The lift motor of a take-out robot sits in an open frame at the front of a moving beam. This part closes the frame's top and outer end, so that nobody touches the hot motor and falling mouldings don't hit its plugs.

Sizes run outward from the head plate, back from the frame's front, and down from its top seat:
- The top seat has M4 nuts 36.3 and 142.3 mm out, both 17 mm back.
- The end seat is 262.8 mm out, with an M4 nut 17 mm back and 89.5 mm down.
- The frame's corner between these seats is rounded about a point 36.5 mm from both.
- The frame is 193 mm deep, front to back.
- The motor needs air from below and must be reachable for service with one hand tool.
- The beam accelerates at up to 18 m/s².

Make 300 a year.

Two flat seats joined by a round corner suggest one sheet bent over that corner. It has no seam on top where dust or a falling part could catch.

I use 1.52 mm DC01 steel. The cover then weighs about 1.3 kg, so the beam's acceleration puts only 24 N on its screws. The inside radius is 36.5 mm, to follow the frame.

The sheet stops 1 mm from the head plate, so it can't rub there, and overlaps the frame's front by 3 mm to hide the joint. At the outer end it comes down 168 mm, to the frame's floor. Three 4.5 mm holes take M4 screws, and one key frees the whole cover, which then slides off outward. It is laser-cut, bent and powder-coated.

A cover that ends just past its screw, 110 mm down, doesn't keep hands off the motor. Below it a gap 55 mm high stays open, with the motor's end only 26 mm behind it, and the frame's back is open too. So the end goes on down to the floor, and the same sheet is also bent down behind the frame. Both have round holes of 6 mm, 9 mm apart, which leave about a third of the perforated sheet open: air comes in low down and leaves higher up at the back. The back stands 3 mm behind the frame, which puts it 5 mm from the motor, and a fingertip doesn't get that far through a 6 mm hole. Between the end and the floor's edge a slot of 6.5 mm remains, about 20 mm from the motor, which is too narrow to reach through.

The part in CadQuery (millimetres):

```python
"""Guard cover.

Outward from the head plate is -x, and up is +z. The head plate's face is at x = -93.7, the frame's front at y = -81 and its top seat at z = 173.48.
"""

import cadquery as cq

SKIN = 1.52
PLATE_13 = 12.7
SHEET_BEND = 2
CLEARANCE = {3: 3.4, 4: 4.5, 5: 5.5, 6: 6.6, 8: 9, 10: 11, 16: 18}
CROSS_W = 146
HEAD_X = CROSS_W / 2 + PLATE_13
LAND_H = 8  # the head plate stands this far off the beam's side
HEAD_LEFT_X = -HEAD_X - LAND_H
GUARD_X, GUARD_Y, GUARD_Z, GUARD_R, GUARD_SKIRT = -358, (-81, 112), (5, 175), 38, 63
GUARD_TOP_SCREWS, GUARD_SIDE_SCREW = [(-236, -64), (-130, -64)], (-64, 84)
GUARD_BACK = GUARD_Y[1] + 3 + SKIN  # outer face of the cover's back, which stands 3 mm behind the frame
VENT_D = 6  # a larger hole would let a fingertip reach the motor
BACK_VENTS = [(x, z) for x in range(-346, -100, 9) for z in range(16, 151, 9)]
END_VENTS = [(y, z) for y in range(-68, 104, 9) for z in range(16, GUARD_SKIRT - 3, 9)]  # below the frame's end seat

bottom, top = GUARD_Z
right = HEAD_LEFT_X - 1
inner_r = GUARD_R - SKIN
bend_r = SHEET_BEND + SKIN

# Top and end, one sheet bent round the large corner
cover = (
    cq.Workplane("XZ", origin=(0, GUARD_Y[0] - 3, 0))
    .moveTo(right, top)
    .hLineTo(GUARD_X + GUARD_R)
    .tangentArcPoint((-GUARD_R, -GUARD_R))
    .vLineTo(bottom)
    .hLineTo(GUARD_X + SKIN)
    .vLineTo(top - GUARD_R)
    .tangentArcPoint((inner_r, inner_r))
    .hLineTo(right)
    .close()
    .extrude(-(GUARD_Y[1] - GUARD_Y[0] + 3))
)

# The back is bent down from the flat top only, and reaches on behind the round corner
back_left = GUARD_X + GUARD_R + 2
bent_back = (
    cq.Workplane("YZ", origin=(back_left, 0, 0))
    .moveTo(GUARD_BACK, bottom)
    .vLineTo(top - bend_r)
    .tangentArcPoint((-bend_r, bend_r))
    .hLineTo(GUARD_Y[1] - 10)
    .vLineTo(top - SKIN)
    .hLineTo(GUARD_BACK - bend_r)
    .tangentArcPoint((SHEET_BEND, -SHEET_BEND))
    .vLineTo(bottom)
    .close()
    .extrude(right - back_left)
)
back_top = top - SKIN - SHEET_BEND - 0.5
flat_back = (
    cq.Workplane("XZ", origin=(0, GUARD_BACK, 0))
    .moveTo(right, bottom)
    .vLineTo(back_top)
    .hLineTo(GUARD_X + GUARD_R)
    .tangentArcPoint((-GUARD_R, -GUARD_R))
    .vLineTo(bottom)
    .close()
    .extrude(SKIN)
)
cover = cover.union(bent_back).union(flat_back)

# Screw holes and vents
top_face = cq.Workplane("XY", origin=(0, 0, top))
end_face = cq.Workplane("YZ", origin=(GUARD_X, 0, 0))
back_face = cq.Workplane("XZ", origin=(0, GUARD_BACK, 0))
cover = (
    cover.copyWorkplane(top_face)
    .pushPoints(GUARD_TOP_SCREWS)
    .circle(CLEARANCE[4] / 2)
    .cutBlind(-SKIN)
    .copyWorkplane(end_face)
    .pushPoints([GUARD_SIDE_SCREW])
    .circle(CLEARANCE[4] / 2)
    .cutBlind(SKIN)
    .copyWorkplane(back_face)
    .pushPoints(BACK_VENTS)
    .circle(VENT_D / 2)
    .cutBlind(SKIN)
    .copyWorkplane(end_face)
    .pushPoints(END_VENTS)
    .circle(VENT_D / 2)
    .cutBlind(SKIN)
)

result = cover
```
